The front wheel of a small sprayer hangs on one side of a single-legged fork. The leg is steel box tube, 120 mm wide fore and aft, 50 mm deep, with a 3 mm wall. That wall is too thin to hold the wheel's bearing housing, so a seat is needed on it.

Positions from the axle's centre:
- the leg ends 64 mm below and runs on upward; its edges are 60 mm ahead and behind
- the housing has a 124 mm flange, a 79.9 mm locating rim 6 mm high, and six M8 × 20 screws on a 106 mm circle, the first straight up; its flange takes 12 mm of their length
- the leg has openings for the axle and the screws' tips

Load: 1,350 N at 90 mm out from the seat, with 675 N from the side at 300 mm below the axle. The worst is braking in a turn, which about doubles their moment. Sixty a year, in mud.

Two moments add up on this seat: 1,350 × 0.09 = 122 N m and 675 × 0.3 = 203 N m, so 325 N m, and about 650 N m when braking in a turn. The most loaded screw then pulls about 4 × 650 / (6 × 0.106) = 4.1 kN. In the 3 mm wall it would have little more than two turns of thread. An 8 mm plate of S355 gives it a full diameter, and takes the 6 mm rim as well.

The plate is 136 mm wide and reaches 72 mm below the axle. That is 8 mm past the leg on three sides, a ledge for the weld, and it backs the whole flange. At the top it runs up to 90 mm. The corners have a 12 mm radius, so that the seam goes round without a stop.

Outline and the 80.3 mm hole are laser-cut. The six M8 threads are made in a jig after welding.

The model, in OpenSCAD:

```openscad
// Fork plate. A pad for the housing's pilot and screws, welded all round onto the leg.
//
// Origin on the axle's centre line, halfway through the plate; on the machine x runs up, y back and z toward the wheel.

$fn = 96;

fork_box_w = 120;  // box tube's width along y
plate = 8;
fork_past = 64;
fork_plate_top = 90;
weld_land = 8;
pilot_d = 80;
housing_pcd = 106;
housing_screws = 6;
corner_r = 12;
eps = 0.01;

half = fork_box_w / 2 + weld_land;

// A rectangle between the limits x and y, with corners of radius r.
module rectangle(x, y, r) {
    translate([x[0] + r, y[0] + r])
        offset(r = r)
            square([x[1] - x[0] - 2 * r, y[1] - y[0] - 2 * r]);
}

// A hole along z through the plate.
module through(d) {
    cylinder(d = d, h = plate + 2 * eps, center = true);
}

difference() {
    linear_extrude(height = plate, center = true)
        rectangle([-fork_past - weld_land, fork_plate_top], [-half, half], corner_r);

    through(pilot_d + 0.3, $fn = 180);

    for (k = [0 : housing_screws - 1])
        rotate([0, 0, 360 * k / housing_screws])
            translate([housing_pcd / 2, 0, 0])
                through(8);
}
```
